On our desktop mill the tool column slides up and down on guide blocks. This bar joins one row of two blocks to the carriage plate behind it. There are two rows, so we need 1,000 bars a year.

Heights count from the carriage's lower edge; the plate is 142 mm high and 10 mm thick. The blocks are 20 mm wide and centred at 21 and 121. Each has four M3 threads, 15 mm apart across and 16 mm along, and its mounting face lies 13 mm ahead of the plate.

The crossbeam hides the plate's rear between 14 and 133, so anything tightened from behind must lie outside that. The plate has 4.5 mm holes 6 mm either side of the bar's centreline, at 4.5 and 137.5, and a seat for a 4 mm dowel on the centreline at 4.5.

Cutting can pull 700 N on one block. The column must be set upright at assembly.

Both faces must be flat and parallel, because they align the rails. So the bar is milled from 6061 flat bar in two set-ups: 21 mm wide, 13 mm thick and 142 mm long, as high as the carriage.

The blocks' screws enter from the rear. Two reliefs, 23 mm long and 3.5 mm deep, hide their 3 mm heads and leave 9.5 mm to clamp. The bar goes onto the blocks first and onto the carriage afterwards.

Four M4 threads run through the full thickness at the ends, where a key passes above and below the crossbeam. A pressed dowel at the lower end gives a point about which the bar turns while the column is set upright.

A 700 N pull acts 16.5 mm from the nearest screws and gives 10.1 N m. On the relieved section, less its holes, that is 10,100 / (14.2 x 9.5² / 6) = 47 MPa.

The model, in FreeCAD:

```python
"""Guide bar. Takes two Z blocks on its front face and lies on the carriage, z = 0. Its screws are reached from behind, above and below the crossbeam.
Heights run along Y and count from the floor: the carriage's lower edge lies at Y = 247."""

import FreeCAD as App
import Part
from FreeCAD import Vector

Z_BELOW_TOP = 49
CLEAR = {2: 2.4, 3: 3.4, 4: 4.5, 5: 5.5, 6: 6.6}
DOWEL_PRESS = 3.97
GUIDE_ACROSS = 15
GUIDE_ALONG = 16
OVERRUN = 1  # from the end of a travel to its hard stop
CARRIAGE_TOP = 389
Z_GUIDE_Z = (268, 368)
BAR_W, BAR_T, BAR_BOLT, BAR_BOLT_IN, BAR_RELIEF_L, BAR_RELIEF_H = 21, 13, 6, 4.5, 23, 3.5
COLUMN_LOW = 197
CARRIAGE_LOW = COLUMN_LOW + Z_BELOW_TOP + OVERRUN  # the carriage's lower edge, from the floor


def both(points):
    return [(side * p[0], *p[1:]) for side in (-1, 1) for p in points]


def drilled(places, d):
    """Holes through the bar, along Z."""
    return [Part.makeCylinder(d / 2, BAR_T, Vector(x, y, 0)) for x, y in places]


def guide_bolts(middles):
    """The screws of guide blocks that run along X."""
    return [(x + a * GUIDE_ALONG / 2, y + b * GUIDE_ACROSS / 2) for x, y in middles for a in (-1, 1) for b in (-1, 1)]


BAR_BOLTS = both([(BAR_BOLT, z) for z in (CARRIAGE_LOW + BAR_BOLT_IN, CARRIAGE_TOP - BAR_BOLT_IN)])
BAR_DOWEL = (0, CARRIAGE_LOW + BAR_BOLT_IN)
Z_GUIDE_BOLTS = [(x, z) for z, x in guide_bolts([(z, 0) for z in Z_GUIDE_Z])]

strap = Part.makeBox(BAR_W, CARRIAGE_TOP - CARRIAGE_LOW, BAR_T, Vector(-BAR_W / 2, CARRIAGE_LOW, 0))
for z in Z_GUIDE_Z:  # room for the heads of the blocks' screws
    strap = strap.cut(Part.makeBox(BAR_W, BAR_RELIEF_L, BAR_RELIEF_H, Vector(-BAR_W / 2, z - BAR_RELIEF_L / 2, 0)))
holes = drilled(Z_GUIDE_BOLTS, CLEAR[3])
holes += drilled(BAR_BOLTS, 4)
holes += drilled([BAR_DOWEL], DOWEL_PRESS)
strap = strap.cut(holes)

result = strap
Part.show(result)
```
